A crimp terminal grips its wire better with serrations in the barrel. This punch presses them into flat brass strip, 0.5 mm thick, lying on a hard anvil.

- Impression: two grooves 0.3 mm wide, 4 mm long and 0.1 mm deep, 1.1 mm apart. The rest of the strip must not be marked.
- With the die shut, the hard plate behind the punch is exactly 50 mm above the anvil.
- The punch passes through a 20 mm holder against that plate. A sprung stripper 18 mm thick guides it near the strip and slides 3.5 mm along it each stroke.
- It must be drawn back out of the strip with the holder, and must not turn.
- Force: 3 kN a stroke, at 180 strokes a minute or more.

One in each die, 20 a year and spares.

Length comes first, because it sets the groove depth: 50 - 0.5 + 0.1 = 49.6 mm. But that is the length needed under load, and 3 kN shortens the punch by 3,000 x 49.6 / (14 x 210,000) = 0.05 mm. A punch of 49.6 mm unloaded would leave grooves only about 0.05 mm deep, half of what is asked. So I make it 49.65 mm long.

Two ribs, 0.3 mm wide and 4 mm long, do the pressing. They carry 3,000 / (2 x 0.3 x 4) = 1,250 MPa, which calls for hardened tool steel; I use D2. They stand 0.4 mm high, so the face between them stays 0.3 mm off the strip and leaves no mark. Their roots have R0.2.

The shank is 3.5 x 4 mm. Its flat sides stop it turning in holder and stripper, and at 3,000 / 14 = 214 MPa it is lightly loaded. A heel at the back, 1.5 mm out, 3 mm wide and 4 mm high, hooks into the holder and draws the punch out.

With one section all the way up, the wire can cut shank, heel and ribs from a hardened, ground blank.

CAD program (CadQuery, mm):

```python
"""Coining punch, upright as in the press: z = 0 at the ribs' tips, x and y from the middle of the die."""

import cadquery as cq

LOWER_T = 45
UPPER_T = 50
STOP_H = 45
DIE_BACK_T, DIE_T = 12, 18
PUNCH_BACK_T = 10
DIE_Z = LOWER_T + DIE_BACK_T
DIE_TOP = DIE_Z + DIE_T
PUNCH_BACK_Z = UPPER_T + PUNCH_BACK_T  # face of the hard plate behind the punch, from the back of the die's upper half
SHUT = LOWER_T + 2 * STOP_H + UPPER_T
STRIP_T = 0.5
FEED = 8
ENTRY = 1.5
PUNCH_R = 0.2
STATION_Y = 8 * FEED
X0, X1, HALF_W = 0.5, 4, 2  # the section, from the side of the heel
PUNCH_L = SHUT - DIE_TOP - PUNCH_BACK_Z + ENTRY
RIB_XS, RIB_W, RIB_H, RIB_BITE = (1.7, 2.8), 0.3, 0.4, 0.1  # serrations in the wire barrel
COIN_GIVE = 0.05  # the punch shortens by this under 3 kN
COIN_L = PUNCH_L - ENTRY - STRIP_T + RIB_BITE + COIN_GIVE
HEEL_OUT = 1.5
HEEL_W = 3
HEEL_H = 4


def rib_waste():
    """What is cut from the coining punch's tip, between and beside the ribs."""
    flanks = [-2, *[x + side * RIB_W / 2 for x in RIB_XS for side in (-1, 1)], 6]
    return [
        cq.Workplane("XY", origin=(x0, STATION_Y, -1))
        .box(x1 - x0, 4 * HALF_W, RIB_H + 1, centered=(False, True, False))
        .edges("|Y")
        .fillet(PUNCH_R)
        for x0, x1 in zip(flanks[::2], flanks[1::2])
    ]


punch = (
    cq.Workplane("XY", origin=(X0, STATION_Y, 0))
    .box(X1 - X0, 2 * HALF_W, COIN_L, centered=(False, True, False))
    .edges("|Z")
    .fillet(PUNCH_R)
)

heel = cq.Workplane("XY", origin=(X0 - HEEL_OUT, STATION_Y, COIN_L - HEEL_H)).box(
    HEEL_OUT, HEEL_W, HEEL_H, centered=(False, True, False)
)
punch = punch.union(heel)

for gap in rib_waste():
    punch = punch.cut(gap)

result = punch
```
